Outside each end of the packer, a conveyor rests on a stand with two upright legs. Left alone, the legs can splay at the bottom when the conveyor is knocked. Tie them together low down.

The legs are 50 mm square, and their inner faces are flat and 316 mm apart. Each has an 11 mm hole through it, 275 mm above the floor, for an M10 screw put in from outside; 20 mm of the screw stands out of the inner face. Reckon with 250 N pulling or pushing along the tie, and make the joint resist the legs leaning out of square. It is wiped down, not hosed. The yearly need is 40.

A tie between two flat faces is best as a straight bar with square-cut ends, since the ends themselves then hold the legs upright. I saw it 316 mm long from 50 × 50 mm aluminium 6063-T6 profile.

The end is as wide as the leg, so when the screw draws the two together, the joint resists leaning over the full 50 mm. A thin rod or flat strip would give the joint a much narrower footing.

The profile already has a core hole in its middle. It is tapped M10, 25 mm deep, at each end, which takes the 20 mm of screw with 5 mm to spare and gives two diameters of thread in aluminium. The 250 N load is slight for that thread. No brackets or nuts are needed, and either end fits either leg.

CAD program (CadQuery, mm):

```python
"""Stand bar, along Y. The origin is its middle, 275 above the floor."""

import cadquery as cq

CASE_BELT = 300
BED_MARGIN = 8
LEG = 50
LENGTH = CASE_BELT + 2 * BED_MARGIN

pockets = (
    cq.Workplane("XY")
    .box(LEG - 7, LENGTH, LEG - 7)
    .edges("|Y")
    .fillet(1)
    .cut(cq.Workplane("XY").box(4, LENGTH, LEG - 6))
    .cut(cq.Workplane("XY").box(LEG - 6, LENGTH, 18))  # this web surrounds the core hole
)

result = (
    cq.Workplane("XY")
    .box(LEG, LENGTH, LEG)
    .edges("|Y")
    .fillet(3)
    .cut(pockets)
    .faces(">Y")
    .workplane(origin=(0, 0, 0))
    .hole(8.5)  # core for M10
    .faces(">Y")
    .workplane(origin=(0, 0, 0))
    .hole(10, 25)
    .faces("<Y")
    .workplane(origin=(0, 0, 0))
    .hole(10, 25)
)
```
